- Upright wall between the lift well of a 3 t transfer cart and one equipment bay. 80 a year; the second stands turned half round.
- Datum: cart centreline x = 0, floor z = 0, mm.
- Side plates: inner faces at x ±1017. Well and bay floors: z 75 to 80. The bay's cover lies at z 450. Nothing may hang below z 60.
- Three beams, 200 wide, end against its well face at x −680, 580 and 840, z 80 to 160. They bring down up to 28 kN, at most 20 kN of it on one side.
- Wheel walls behind it, at x ±785 to ±800, take that load away.
- Two shallow pans behind it open toward the well: inside x 605 to 885 on either side, from z 320 up.
- Cables and hoses cross on both sides, in a bundle about 125 × 85 round x ±700, z 228.
- Dry, dusty hall.

The wall has to pass 20 kN from the beam ends to the wheel walls with a cable opening in the way. I cut it from 10 mm S355 plate by laser, weld it in and paint it with the frame.

It fills the width between the side plates and runs from z 65 to 450. Each cable window is 150 × 107 with 20 mm corners, which leaves room for edge trim. Below the window a strip 107 mm high remains. Over half the window's width it bends with 20 kN × 75 mm = 1.5 kN m, or about 78 MPa, so 10 mm is enough.

At the top, two notches 280 wide and 130 deep match the insides of the pans, so the pans' flanges land on solid plate around them. The notches have 8 mm corners.

The outline is symmetrical about the centreline. One cut therefore serves both ends of the well.

The model, in build123d:

```python
"""Bulkhead, drawn lying flat: x runs across the cart from its centreline, y is the height above the floor (the brief's z), and z runs through the plate, from its bay face to its well face."""

from functools import cache
from build123d import *

WIDTH = 2050
TOP = 450
SKIRT = 65
SKIN = 8
OUT_X = WIDTH / 2
IN_X = OUT_X - SKIN
BULKHEAD_T = 10
POCKET_X = (605, 885)
POCKET_Z = 320
CABLE_WINDOW = (150, 107, 20)
CABLE_WINDOW_AT = (695, 368.5)
BULKHEAD_WINDOW_Z = 226
CUT = Mode.SUBTRACT


def about(centre, points):
    return [(centre[0] + x, centre[1] + y) for x, y in points]


def pair(centre, dx, dy=0):
    return about(centre, [(-dx / 2, -dy / 2), (dx / 2, dy / 2)])


CABLE_WINDOWS = pair((0, CABLE_WINDOW_AT[1]), 2 * CABLE_WINDOW_AT[0])
BULKHEAD_WINDOWS = [(x, BULKHEAD_WINDOW_Z) for x, _ in CABLE_WINDOWS]


def span(x0, x1, y0, y1, r=0, mode=Mode.ADD):
    """A rectangle between its edges, in the open sketch."""
    with Locations(((x0 + x1) / 2, (y0 + y1) / 2)):
        if r:
            RectangleRounded(abs(x1 - x0), abs(y1 - y0), r, mode=mode)
        else:
            Rectangle(abs(x1 - x0), abs(y1 - y0), mode=mode)


@cache
def make_bulkhead():
    with BuildPart() as part:
        with BuildSketch() as sketch:
            span(-IN_X, IN_X, SKIRT, TOP)
            for side in (-1, 1):
                span(side * POCKET_X[0], side * POCKET_X[1], POCKET_Z, TOP, mode=CUT)
            fillet(sketch.vertices().filter_by_position(Axis.Y, POCKET_Z, POCKET_Z), 8)
            with Locations(*BULKHEAD_WINDOWS):
                RectangleRounded(*CABLE_WINDOW, mode=CUT)  # for cables and hoses
        extrude(amount=BULKHEAD_T)
    return part.part


result = make_bulkhead()
```
